- Joins a drone's leg to the flat underside of its hub. The leg must come off from below, without opening the hub.
- Datum: the point where the leg's axis meets that underside; x points outward.
- The leg is a 16 mm tube, leaning outward 21.5 degrees. Its top is cut to stand on the plate. A 3.1 mm hole crosses it 13 mm down the axis, parallel to y.
- The plate has M3 threads at x = -11 and 13.5, y = ±13.5 mm.
- A hard landing pushes up with 36 N, 263 mm down the leg's axis.
- No play is allowed in the leg.
- Outdoors, damp, -10 to 45 °C.
- 6,000 a year.

The landing force acts 96 mm outboard, so it pries the inner edge off the plate. About the flange's outer edge the inner screws carry 36 × (96 - 18) / 29 = 97 N, or 49 N each, light work for M3. The bore runs right through the flange, so the leg itself stands on the plate and takes the push.

The barrel is 21 mm across and 23 mm long, with a 16.1 mm bore. It is slit, and one M3 cross bolt both clamps and pins the tube. The slit cuts the flange's outer side, so closing it draws the outer screw holes inward. The holes are 3.6 mm to allow for it, and the outer two lie 0.2 mm further out. The cross bolt is tightened first.

I mould it in PA6-GF30 with the leg's axis upright. The screw holes lie aslant to the mould's slides, so they are drilled in a jig afterwards.

CAD program (OpenSCAD, mm):

```openscad
// Leg socket.

$fn = 96;
eps = 0.01;

DRAFT = 1;
TUBE_D = 16;
PIN_HOLE_D = 3.1; // for the M3 cross bolt
SEAT_PLAY = 0.1; // the leg slips into its seat, and the cross bolt draws the seat shut
SEAT_D = TUBE_D + SEAT_PLAY;
BOLT_BOSS_D = 8;
BOLT_GRIP = 20;
LEG_LEAN = 21.5;
SOCKET_D = 21;
SOCKET_L = 23;
SOCKET_BOLT_AT = 13;
SOCKET_SLIT = 1.2; // right through on the outer side, up to the flange on the inner
SOCKET_SLIT_FROM = 5;
FLANGE_X = [-16.5, 18];
FLANGE_W = 35;
FLANGE_T = 4.4;
FLANGE_R = 3;
FLANGE_SCREW_X = [-11, 13.5];
FLANGE_SCREW_Y = 13.5;
FLANGE_HOLE_D = 3.6;
FLANGE_SPREAD = 0.2; // the outer holes lie so much further out, and line up as the cross bolt draws the slit shut
SLOPE = tan(DRAFT);

SOCKET_HOLES = [
    for (i = [0, 1], side = [1, -1])
        [FLANGE_SCREW_X[i], side * (FLANGE_SCREW_Y + i * FLANGE_SPREAD)]
];

module lean() {
    rotate([0, -LEG_LEAN, 0]) children();
}

// The cross bolt's axis, as z.
module at_bolt() {
    lean() translate([0, 0, -SOCKET_BOLT_AT]) rotate([90, 0, 0]) children();
}

// Two round seats for a cross bolt, on its axis.
module bolt_bosses() {
    base = BOLT_BOSS_D / 2;
    tip = base - BOLT_GRIP / 2 * tan(2 * DRAFT);
    rotate_extrude()
        polygon([
            [0, -BOLT_GRIP / 2], [tip, -BOLT_GRIP / 2], [base, 0],
            [tip, BOLT_GRIP / 2], [0, BOLT_GRIP / 2]
        ]);
}

// They level the barrel's crown with those seats.
module bolt_spot_faces() {
    r = (BOLT_BOSS_D - 1) / 2;
    for (side = [0, 1])
        mirror([0, 0, side])
            translate([0, 0, BOLT_GRIP / 2 - eps])
                cylinder(h = 2, r1 = r, r2 = r + 2 * tan(2 * DRAFT));
}

// A plan with its drafted, rounded edge at x; it runs on far past the other edge.
module flange_edge(x) {
    inset = FLANGE_W / 2 * SLOPE;
    offset(r = FLANGE_R) offset(delta = -FLANGE_R)
        polygon([
            [-FLANGE_W, -FLANGE_W / 2], [x - inset, -FLANGE_W / 2], [x, 0],
            [x - inset, FLANGE_W / 2], [-FLANGE_W, FLANGE_W / 2]
        ]);
}

module flange() {
    edge_z = -FLANGE_T + FLANGE_W / 2 * SLOPE;
    intersection() {
        linear_extrude(4 * FLANGE_T, center = true)
            flange_edge(FLANGE_X[1]);
        // its inner edge leans with the leg
        lean()
            linear_extrude(FLANGE_W, center = true)
                mirror([1, 0]) flange_edge(-FLANGE_X[0] * cos(LEG_LEAN));
        rotate([90, 0, 90])
            linear_extrude(2 * FLANGE_W, center = true)
                polygon([
                    [-FLANGE_W, FLANGE_T], [-FLANGE_W, edge_z - FLANGE_W / 2 * -SLOPE],
                    [0, -FLANGE_T],
                    [FLANGE_W, edge_z + FLANGE_W / 2 * SLOPE], [FLANGE_W, FLANGE_T]
                ]);
    }
}

// One side of the slit, from the leg's axis out to x = reach.
module slit(end, reach) {
    top = 2 * FLANGE_T;
    narrow = SOCKET_SLIT / 2 + (top - end) * SLOPE / 2;
    low = -SOCKET_L - eps;
    wide = SOCKET_SLIT / 2 + (top - low) * SLOPE / 2;
    translate([min(reach, 0), 0, 0])
        rotate([90, 0, 90])
            linear_extrude(abs(reach))
                polygon([[-wide, low], [wide, low], [narrow, end], [-narrow, end]]);
}

// The leg's seat with its lead-in, right through the flange, and the slit that the cross bolt draws shut.
module socket_bore() {
    seat = SEAT_D / 2;
    lead = 0.5;
    top = 2 * FLANGE_T;
    lean() {
        rotate_extrude()
            polygon([
                [0, -SOCKET_L - eps], [seat + lead + eps, -SOCKET_L - eps],
                [seat, lead - SOCKET_L], [seat, top + eps], [0, top + eps]
            ]);
        slit(top, FLANGE_X[1] + 1);
        slit(-SOCKET_SLIT_FROM, -SOCKET_D / 2 - 1);
    }
}

// Its flange bears on the lower plate at z = 0; the barrel leans outward.
module moulded_socket() {
    difference() {
        union() {
            flange();
            difference() {
                lean()
                    translate([0, 0, -SOCKET_L])
                        cylinder(h = SOCKET_L + 2 * FLANGE_T, d = SOCKET_D);
                at_bolt() bolt_spot_faces();
            }
            at_bolt() bolt_bosses();
        }
        translate([-50, -50, 0]) cube(100);
        socket_bore();
        at_bolt() cylinder(h = 2 * BOLT_GRIP, d = PIN_HOLE_D, center = true);
    }
}

difference() {
    moulded_socket();
    for (p = SOCKET_HOLES)
        translate([p[0], p[1], -FLANGE_T - 0.5])
            cylinder(h = FLANGE_T + 0.5 + eps, d = FLANGE_HOLE_D);
}
```
